Inside the hub of a 60 mm wide free-running robot wheel, something must hold the inner rings of two 6001 bearings (12 × 28 × 8) apart. The bearings sit flush with the hub's ends, which puts 44 mm between them. Their inner rings measure 17.1 mm outside. The hub's bore between them is 23 mm and turns round this part, which stands still. A 12 mm axle is pushed through from one side during assembly, when nobody can see or reach the part, and its M8 screw then clamps the rings with about 8 kN. Dry indoor use, 300 a year.

It is a 44 mm long tube under compression, turned from free-cutting steel bar. The bore is 12.2 mm, an easy pass for the axle. The ends are 16 mm across for 3 mm, so they press on the inner rings alone and clear the outer rings and seals. After chamfers the end face is about 48 mm², and 8 kN puts 167 MPa on it, which cold-drawn 11SMnPb30 bears. Between the ends the tube swells to 22.4 mm. In the hub's 23 mm bore it can then drop only 0.3 mm off centre, so the axle's chamfered tip finds the hole without help. Once clamped on the axle, the tube is centred and the hub turns clear of it.

CAD program (CadQuery, mm):

```python
"""Omni tube."""

import cadquery as cq

OMNI_W = 60
OMNI_AXLE_D = 12
OMNI_HEAD = (16, 27)
OMNI_TUBE_D = 22.4
OMNI_TUBE_END = 3
LAY_BEARING = (12, 28, 8, 17.1)
LEAD_IN = 0.5


def collared_sleeve(collar_d, start, end, length, edge=0.3):
    """A sleeve on the omni axle, with a collar between two ends that bear on inner rings only."""
    bore = OMNI_AXLE_D + 0.2
    collar = (
        cq.Workplane("XY", origin=(0, 0, start))
        .circle(collar_d / 2)
        .extrude(end - start)
        .faces("<Z or >Z")
        .edges()
        .chamfer(LEAD_IN)
    )
    return (
        cq.Workplane("XY")
        .circle(OMNI_HEAD[0] / 2)
        .extrude(length)
        .faces("<Z or >Z")
        .edges()
        .chamfer(LEAD_IN)
        .union(collar)
        .faces(">Z")
        .workplane()
        .hole(bore)
        .faces("<Z or >Z")
        .edges(cq.selectors.RadiusNthSelector(0))
        .chamfer(edge)
    )


OMNI_TUBE_L = OMNI_W - 2 * LAY_BEARING[2]

result = collared_sleeve(OMNI_TUBE_D, OMNI_TUBE_END, OMNI_TUBE_L - OMNI_TUBE_END, OMNI_TUBE_L)
```
